- Corner post of a gantry over a bottle conveyor; 10 a year.
- Datum: lower end, middle of the face toward the frame's inside. Heights in mm.
- A foot plate closes the lower end. A 75 mm square cross tube butts against the inner face from 1,415 to 1,490, the post's top.
- A lower cross member meets the inner face, with M10 bolts at 123 and 237.
- On the side toward the other portal, 20 outward of the datum face: a tie with M10 bolts at 387 and 501, and a guide shaft's support with M8 screws at 1,164 and 1,230.
- Guard panels hang outside on M8 standoffs at 885 and 1,443. Sensors, an air valve, a connector box and cables also need places.
- Worst load: 1.4 kN along the conveyor at the top, when the carriage hits its end stop.
- Indoors, with spills wiped off.

The post needs flat faces on three sides and room for a spanner behind each bolt. An open channel gives both; a closed tube would hide the nuts.

I take 75 × 40 mm channel in S235, 6 mm thick and 1,490 mm long, with its web toward the frame's inside. The 75 mm side lies along the conveyor, where the load acts. At the upper tie bolt the moment is 1.4 kN × 989 mm = 1.38 kN m. With the 11 mm hole taken out, the section modulus is about 15,200 mm³, so the stress is 91 MPa against a yield of 235.

Tie and cross member get 11 mm clearance holes, the shaft support 9 mm ones. The lower standoff screws into an M8 thread in the web. The upper one lies over the cross tube's end, so it gets a clearance hole for a nut inside the tube. Most light fittings use small threads in the 6 mm walls. The bar is sawn, then drilled and tapped in a jig, and painted with the frame.

The model, in build123d:

```python
"""Front left post."""

from build123d import *

X = Vector(1, 0, 0)
Y = Vector(0, 1, 0)
BOTH = (-1, 1)
CLEAR = {3: 3.4, 4: 4.5, 5: 5.5, 6: 6.6, 8: 9, 10: 11, 12: 13.5, 20: 21}  # clearance holes
CHANNEL_W, CHANNEL_H, CHANNEL_T = 75, 40, 6
INNER_X = 500  # the posts' inner flanges
POST_X = INNER_X + CHANNEL_W / 2
WEB_Y = 295  # the backs of the posts' webs
SHAFT_Y = WEB_Y + CHANNEL_H / 2
POST_BASE, POST_TOP = 70, 1560
BRACKET_BOLT_X = (456, 539)
BRACKET_BOLT_Z = 25
TIE_Z = 514
LOWER_CROSS_Z = 250
TIE_BOLT_Z = 57
STANDOFF_X = 556
STANDOFF_Z = (955, 1513)
WEB_SCREW_X, WEB_SCREW_Z = 529, (1506, 1546)
CATCH_Z = 958
SHAFT_Z = 1267
SUPPORT_BOLT_Z = 33
TIE_POST_Z = (866, 1085, 1400)
TIE_SCREW = 10
TIE_RIGHT_Z, TIE_REAR_Z, BUNDLE_Y = (600, 1465), 760, -313
PLUG_BOX_Z = 390
PLUG_BOX_SCREWS = 30
EARTH_X = -545
EARTH_Z = 490
DUMP_VALVE_Z = 270
DUMP_VALVE_SCREWS = (13, 23)
SENSOR_Y = -321
SENSOR_Z = 1427
SENSOR_BASE_BOLTS = 19
EYE_ROD_Z = 1187
EYE_POST_X = 559
CROSS_STEP = 13
JUNCTION_Z = 1105
JUNCTION_SCREWS = 28
GUARD_SWITCH_Z = 1041
GUARD_SCREWS = 13
SIDE_TOP = 890
SIDE_H = 166
SIDE_Z = SIDE_TOP - SIDE_H / 2


def facing(point, way):
    """A place at point whose Z is way."""
    way = Vector(way)
    return Location(Plane(origin=point, x_dir=Y if abs(way.X) > 0.9 else X, z_dir=way))


def rounds(d, starts, way, length, mode=Mode.ADD):
    """A cylinder from each start."""
    with Locations(*[facing(p, way) for p in starts]):
        Cylinder(d / 2, length, align=(Align.CENTER, Align.CENTER, Align.MIN), mode=mode)


def holes(d, starts, way, depth):
    rounds(d, starts, way, depth, Mode.SUBTRACT)


def channel_section():
    """Its back lies on the X axis, the flanges point to +Y."""
    with BuildSketch() as section:
        Rectangle(CHANNEL_W, CHANNEL_H, align=(Align.CENTER, Align.MIN))
        with Locations((0, CHANNEL_T)):
            Rectangle(CHANNEL_W - 2 * CHANNEL_T, CHANNEL_H, align=(Align.CENTER, Align.MIN), mode=Mode.SUBTRACT)
    return section.sketch


sx = -1
sy = -1

def web(d, spots):
    holes(d, [(sx * (x - POST_X), 0, z - POST_BASE) for x, z in spots], Y * sy, CHANNEL_T)

def flange(side, d, spots):
    holes(d, [(side * sx * CHANNEL_W / 2, sy * (abs(y) - WEB_Y), z - POST_BASE) for y, z in spots], X * -side * sx, CHANNEL_T)

inner, outer = -1, 1
with BuildPart() as piece:
    extrude(Rot(0, 0, 90 - 90 * sy) * channel_section(), amount=POST_TOP - POST_BASE)
    web(8, [(STANDOFF_X, STANDOFF_Z[0])])
    web(CLEAR[8], [(STANDOFF_X, STANDOFF_Z[1])])  # a weld nut lies behind it, inside the portal tube
    web(CLEAR[10], [(POST_X, LOWER_CROSS_Z + s * TIE_BOLT_Z) for s in BOTH])
    flange(inner, CLEAR[10], [(SHAFT_Y, TIE_Z + s * TIE_BOLT_Z) for s in BOTH])
    flange(inner, CLEAR[8], [(SHAFT_Y, SHAFT_Z + s * SUPPORT_BOLT_Z) for s in BOTH])
    if sy < 0:
        web(4, [(WEB_SCREW_X, z) for z in WEB_SCREW_Z])
    else:
        web(CLEAR[8], [(BRACKET_BOLT_X[1], SIDE_Z + s * BRACKET_BOLT_Z) for s in BOTH])
    if sx > 0:
        flange(outer, 4, [(SHAFT_Y, GUARD_SWITCH_Z + s * GUARD_SCREWS) for s in BOTH])
    if (sx, sy) == (-1, -1):
        flange(inner, 6, [(SENSOR_Y, SENSOR_Z + s * SENSOR_BASE_BOLTS) for s in BOTH])
        flange(outer, 3, [(BUNDLE_Y, z + TIE_SCREW) for z in TIE_POST_Z])
        flange(outer, 4, [(SHAFT_Y, DUMP_VALVE_Z + s * DUMP_VALVE_SCREWS[1]) for s in BOTH])
        web(5, [(-EARTH_X, EARTH_Z)])
        web(CLEAR[5], [(POST_X, PLUG_BOX_Z + s * PLUG_BOX_SCREWS) for s in BOTH])
    if (sx, sy) == (1, -1):
        web(8, [(EYE_POST_X, EYE_ROD_Z - CROSS_STEP)])
        flange(inner, 3, [(SHAFT_Y, CATCH_Z)])
        flange(outer, 3, [(BUNDLE_Y, z + TIE_SCREW) for z in TIE_RIGHT_Z])
        flange(outer, 4, [(SHAFT_Y, JUNCTION_Z + s * JUNCTION_SCREWS) for s in BOTH])
    if (sx, sy) == (1, 1):
        flange(inner, 8, [(SHAFT_Y, EYE_ROD_Z)])
        flange(outer, 3, [(BUNDLE_Y, TIE_REAR_Z + TIE_SCREW)])

result = piece.part
```
